Chips stick to the bars of a scraper belt, and a hinged blade strips them at the outlet. This part is the moving half of the blade's hinge.

It turns on a fixed steel rod, 11.5 mm thick, which spans two hangers with 378 mm between their inner faces. The blade is 3 mm steel sheet, 270 mm long and about 1.1 kg. It is joined to the part along its length, midway between the hangers, and its leg is shaped to suit. Nothing else holds the blade sideways.

A bar lifts the blade every 8 seconds and lets it fall back on a rubber stop. It can swing up by 42°, and is pressed down by 18° when the belt reverses. The hinge gets no grease, only emulsion with fine chips, and must not stick. One per machine, 200 a year.

The hinge carries little more than the blade's weight of some 11 N, except when a reversing bar squeezes the rubber stop, and it swings slowly, so a length of plain tube on the rod will do. It is S235, 16 × 2 mm, sawn to length and welded to the blade.

The tube is 377 long although the blade has only 270. It fills the space between the hangers with 0.5 to spare at each end, and so keeps the blade in the middle without collars or pins. The long bearing also keeps the blade parallel to the bars.

The bore of 12 leaves 0.5 of play on the rod. A closer fit would soon stick here, with fines in the emulsion and a weld along one side that can bow the tube a little. For stripping chips, that play does no harm. The wall of 2 is enough to weld to the blade's 3 mm sheet.

The part in CadQuery (millimetres):

```python
"""Wiper tube."""

import cadquery as cq

HANGER_X = 195
HANGER_T = 12
WIPER_TUBE_D = 16
WIPER_TUBE_T = 2
WIPER_TUBE_END = HANGER_X - HANGER_T / 2 - 0.5

result = (
    cq.Workplane("YZ")
    .circle(WIPER_TUBE_D / 2)
    .circle(WIPER_TUBE_D / 2 - WIPER_TUBE_T)
    .extrude(WIPER_TUBE_END, both=True)
)
```
